A processor lid, 50 x 70 mm with 5.5 mm corner radii, gives 205 W to a heatsink through this one piece, which must cover the lid and be flat within 0.1 mm. Its other face is soldered into a 0.5 mm deep pocket in a nickel-plated aluminium base, with 0.1 mm free all round, and against three flat copper heat pipes, 7.8 mm wide at 12 mm pitch; the base itself must stay at least 0.7 mm clear of the lid under a clamp load of 1320 N.

Copper suits both faces: it conducts well and solder wets it without plating. The outline copies the lid, 50 x 70 mm with 5.5 mm corners, so no part of the lid is left uncovered.

The thickness follows from the pocket: 0.5 mm inside it and 0.8 mm standing proud makes 1.3 mm, which keeps the base off the lid. Heat crosses it almost free: 205 W x 1.3 mm over 34.7 cm² of copper costs about 0.2 K. The clamp presses it at only 1320 N / 3474 mm² = 0.4 MPa.

With one thickness and no holes, it can be blanked from strip. Blanking leaves a slight bow, and soldering adds to it, since aluminium shrinks more than copper as the joint cools. So the face is skimmed flat after the block is soldered in. The skim may take 0.1 mm at most, which leaves 0.7 mm standing proud.

The model, in OpenSCAD:

```openscad
// Contact block.

$fn = 96;

LID_W = 50;
LID_L = 70;
LID_R = 5.5;
BLOCK_T = 1.3;

translate([0, 0, -BLOCK_T])
    linear_extrude(height = BLOCK_T)
        offset(r = LID_R)
            square([LID_W - 2 * LID_R, LID_L - 2 * LID_R], center = true);
```
